A toy robot's right thigh closes on the leg's mid-plane, and this half is the one that shows. From that plane and the hip axis: a round cap, 43.4 mm across, sits 17.5 mm outboard on the hip axis, with a 5.5 mm boss that projects 1 mm inward and takes a screw, and two keys, 8 × 1.2 mm, 14 mm above and below the axis, that project 2 mm. The knee axis is 60 mm below the hip; the shin's outer disc, 38 mm across, starts at 14.6 mm and has a 9.35 mm bore in which the thigh swings 15° each way. A link runs down inside, 14 mm behind the axes, reaching 2.5 mm outboard at the hip and 7 mm at the knee, where it leaves to the rear. Two motor wires also pass down to the shin. The leg may carry 14 N, shared by pivots on both sides of the knee. Make 100,000 a year.

Nothing that fastens the leg should show here, so the closing screws come from the other half into two 5.5 mm bosses, and the cap's screw comes from inside. The shell is moulded ABS with 2 mm walls.

A flat at 17.5 mm seats the cap, in a recess 0.2 mm larger in radius. A short socket centres the cap's boss, two slots take its keys, and a column behind gives the screw head a seat 3.5 mm in.

The lower end narrows to a tongue 14.2 mm deep, 0.4 mm clear of the shin's disc. A hollow 9 mm pin stands 7.4 mm out of it and carries half the load, 7 N. An opening 8 mm deep at the rear lets the link out above the knee, and a small notch below passes the wires. A raised band runs over the hip.

The part in FreeCAD (millimetres):

```python
"""Right thigh outer. x runs forward, y up from the ground and z outboard from the leg's mid-plane; the hip axis stands at x = 0, y = 171."""

import math
import FreeCAD as App
import Part
from FreeCAD import Vector

WALL = 2
RIB = 1.2  # at its tip
DRAFT = 0.7
WINDOW = 3  # draft of a window's edge, on which cavity and core shut
TALL = 50  # above any shell
PLAY = 0.2
SCREW_HOLE, PILOT_D, PILOT_L = 2.9, 2.1, 18
BOSS_D = 5.5
SPIGOT_D, SPIGOT_H = 4.6, 1
HIP_Z, KNEE_Z, LINK_BACK, STRIDE = 171, 111, 14, 15
SOCKET_D = 9
CAP_SEAT = 3.5
DRUM_R = 21
DRUM_OUT = 17.5
BAND_R = 25.5
HIP_CAP_R = 21.7
CAP_KEY, CAP_KEY_R = (8, RIB), 14  # two keys keep the cap from turning
THIGH_ROWS = [(119, -24, 21, 20.8), (128, -26.5, 23.5, 22), (142, -27, 24, 22.4), (156, -25, 22, 20.5), (170, -19.6, 17, 12)]
THIGH_SCREWS = [(-21.8, 139.5), (14, 139)]
KNEE_R = 19
KNEE_GAP = 14.6
KNEE_PIN_D = 9
TONGUE_R = 9.3


def polar(radius, angle, about=(0, 0)):
    return about[0] + radius * math.cos(math.radians(angle)), about[1] + radius * math.sin(math.radians(angle))


def outline_at(outline, z, inset):
    """The outline of corners (x, y) or (x, y, radius) at the level z, moved inward by inset."""
    corners = [Vector(corner[0], corner[1], 0) for corner in outline]
    rounds = [corner[2] if len(corner) > 2 else 0 for corner in outline]
    turn = math.copysign(1, sum(a.cross(b).z for a, b in zip(corners, corners[1:] + corners[:1])))
    bends = []
    for before, corner, after, radius in zip(corners[-1:] + corners[:-1], corners, corners[1:] + corners[:1], rounds):
        into, out = (corner - before).normalize(), (after - corner).normalize()
        moved = corner + Vector(0, 0, turn).cross(into + out) * (inset / (1 + into.dot(out))) + Vector(0, 0, z)
        if radius:
            radius = max(radius - inset * math.copysign(1, turn * into.cross(out).z), 0.3)
            half = into.getAngle(out) / 2
            leg, bulge = radius * math.tan(half), radius * (1 / math.cos(half) - 1)
            bends.append((moved - into * leg, moved + (out - into).normalize() * bulge, moved + out * leg))
        else:
            bends.append((moved,))
    edges = []
    for bend, following in zip(bends, bends[1:] + bends[:1]):
        if len(bend) > 1:
            edges.append(Part.Arc(*bend).toShape())
        edges.append(Part.LineSegment(bend[-1], following[0]).toShape())
    return Part.Wire(edges)


def prism(outline, start=0, end=TALL, inset=0, draft=DRAFT):
    """A drafted extrusion: the outline holds at start and narrows toward end, or widens if draft is negative."""
    shrink = abs(end - start) * math.tan(math.radians(draft))
    return Part.makeLoft([outline_at(outline, start, inset), outline_at(outline, end, inset + shrink)], True, True)


def rectangle(x0, y0, x1, y1):
    return [(x0, y0), (x1, y0), (x1, y1), (x0, y1)]


def peg(d, start, end, at=(0, 0), draft=DRAFT):
    """A drafted round: d across at start, narrower toward end, or wider if draft is negative."""
    height = abs(end - start)
    return Part.makeCone(d / 2, d / 2 - height * math.tan(math.radians(draft)), height,
                         Vector(at[0], at[1], start), Vector(0, 0, end - start))


def post(d, tip, at=(0, 0), root=TALL):
    return peg(d, tip, root, at, -DRAFT)


def glide(rows, y):
    """The sizes at the height y, on curves that pass through the rows and never overshoot them."""
    rates = [[(v - u) / (b[0] - a[0]) for u, v in zip(a, b)] for a, b in zip(rows, rows[1:])]
    slopes = [rates[0], *([2 * p * q / (p + q) if p * q > 0 else 0 for p, q in zip(a, b)] for a, b in zip(rates, rates[1:])), rates[-1]]
    k = min(max(sum(row[0] <= y for row in rows) - 1, 0), len(rows) - 2)
    step = rows[k + 1][0] - rows[k][0]
    t = min(max((y - rows[k][0]) / step, 0), 1)
    return [(1 + 2 * t) * (1 - t) ** 2 * a + t * (1 - t) ** 2 * step * p + t * t * (3 - 2 * t) * b + t * t * (t - 1) * step * q
            for a, b, p, q in zip(rows[k], rows[k + 1], slopes[k], slopes[k + 1])]


def body(rows, wall=0, full=0.8, slopes=(0.015, -0.015)):
    """Half a sculpted body, lofted along y through rows (y, x0, x1, depth); with wall, the room inside it.
    full: 0.55 gives elliptic sections, 1 nearly square ones. slopes: how the two ends lean."""
    first, last = rows[0][0] + wall * math.hypot(1, slopes[0]), rows[-1][0] - wall * math.hypot(1, slopes[1])
    heights = [first + (last - first) * (0.5 - 0.5 * math.cos(math.pi * k / 10) + k / 10) / 2 for k in range(11)]
    sections = []
    for y in heights:
        near = [(glide(rows, y + wall * math.sin(a)), wall * math.cos(a)) for a in (math.radians(k) for k in range(-85, 86, 5))]
        x0, x1, deep = [way * min(way * row[i] - reach for row, reach in near) for i, way in ((1, -1), (2, 1), (3, 1))]
        slope = slopes[0] + (slopes[1] - slopes[0]) * (y - first) / (last - first)
        middle = (x0 + x1) / 2
        arcs = [[(x, 0), (x + math.copysign(0.03 * deep, middle - x), full * deep), (middle + full * (x - middle), deep), (middle, deep)] for x in (x0, x1)]
        edges = []
        for arc in (arcs[0], arcs[1][::-1]):
            curve = Part.BezierCurve()
            curve.setPoles([Vector(x, y + slope * z, z) for x, z in arc])
            edges.append(curve.toShape())
        edges.append(Part.LineSegment(Vector(x1, y, 0), Vector(x0, y, 0)).toShape())
        sections.append(Part.Wire(edges))
    loft = Part.makeLoft(sections, True, False, False, 8)
    skin = [face for face in loft.Faces if face.CenterOfMass.z > 0.01]
    rim = [edge for face in skin for edge in face.Edges if edge.CenterOfMass.z < 1e-4]
    rim.sort(key=lambda edge: math.atan2(edge.CenterOfMass.y - (first + last) / 2, edge.CenterOfMass.x))
    shell = Part.Shell([*skin, Part.Face(Part.Wire(rim))])
    shell.sewShape()
    return Part.Solid(shell)


HIP, KNEE = (0, HIP_Z), (0, KNEE_Z)


def cap_keys(about, grow=0):
    long, wide = (size / 2 + grow for size in CAP_KEY)
    return [rectangle(about[0] - long, y - wide, about[0] + long, y + wide) for y in (about[1] - CAP_KEY_R, about[1] + CAP_KEY_R)]


def thigh_form(wall):
    tongue = KNEE_GAP - 2 * PLAY
    form = body(THIGH_ROWS, wall, 0.68)
    form = form.cut([post(2 * (KNEE_R + 0.4 + wall), tongue - wall, KNEE),
                     post(2 * (HIP_CAP_R + PLAY + wall), DRUM_OUT - wall, HIP)])
    drum = peg(2 * (DRUM_R - wall), 0, DRUM_OUT - wall, HIP)
    drum.rotate(Vector(0, HIP_Z, 0), Vector(0, 0, 1), -90)  # its seam lies inside the body
    knee = prism([(-TONGUE_R, KNEE_Z + 14), (-TONGUE_R, KNEE_Z - TONGUE_R, TONGUE_R - 0.2), (TONGUE_R, KNEE_Z - TONGUE_R, TONGUE_R - 0.2),
                  (TONGUE_R, KNEE_Z + 14)], 0, tongue - wall, wall)
    # the raised band over the hip
    sector = prism([(0, HIP_Z), polar(45, 36, HIP), polar(45, 90, HIP), polar(45, 144, HIP)], inset=wall)
    band = peg(2 * (BAND_R - wall), 0, DRUM_OUT - 1.5 - wall, HIP).common(sector)
    return form.multiFuse([drum, knee, band]).removeSplitter()


swing = LINK_BACK * math.sin(math.radians(STRIDE)) + SOCKET_D / 2 + 0.13
inside = thigh_form(WALL)
bosses = [post(BOSS_D, 0, at) for at in THIGH_SCREWS]
room = inside.cut(bosses + [post(BOSS_D + 1, DRUM_OUT - CAP_SEAT, HIP)])

half = thigh_form(0)
half = half.fuse(post(KNEE_PIN_D, KNEE_GAP + 7, KNEE, KNEE_GAP - 1))
half = half.cut(room)
half = half.cut(post(KNEE_PIN_D - 3.6, KNEE_GAP + 5, KNEE, 5))
half = half.cut(prism(rectangle(-21.5, KNEE_Z + 5, -TONGUE_R - 0.4, KNEE_Z + 12), 0, 8, draft=WINDOW))  # the link leaves here
half = half.cut(prism(rectangle(-4, KNEE_Z - 12, 4, KNEE_Z - 5), 0, 2.8, draft=WINDOW))  # and the leads here
half = half.cut(prism(rectangle(-32, HIP_Z - 14, -12, HIP_Z + swing + 0.3), 0, 3))
half = half.cut(peg(SCREW_HOLE, 10, 20, HIP))
half = half.cut(post(BOSS_D + PLAY, DRUM_OUT - 1, HIP))
half = half.cut([prism(key, DRUM_OUT - WALL - 0.5, DRUM_OUT + 1, draft=-DRAFT) for key in cap_keys(HIP, PLAY / 2)])

# The boss tips that locate one half in the other
spigots = [peg(SPIGOT_D, 0, -SPIGOT_H, at) for at in THIGH_SCREWS]
half = half.multiFuse(spigots)

# Cored pilot holes, which end at the inside of the wall
pilot_mouth = PILOT_D + 2 * SPIGOT_H * math.tan(math.radians(0.55))
pilot_room = inside.multiFuse(spigots)
for at in THIGH_SCREWS:
    half = half.cut(peg(pilot_mouth, -SPIGOT_H, PILOT_L, at, 0.55).common(pilot_room))

result = half.removeSplitter()
Part.show(result)
```
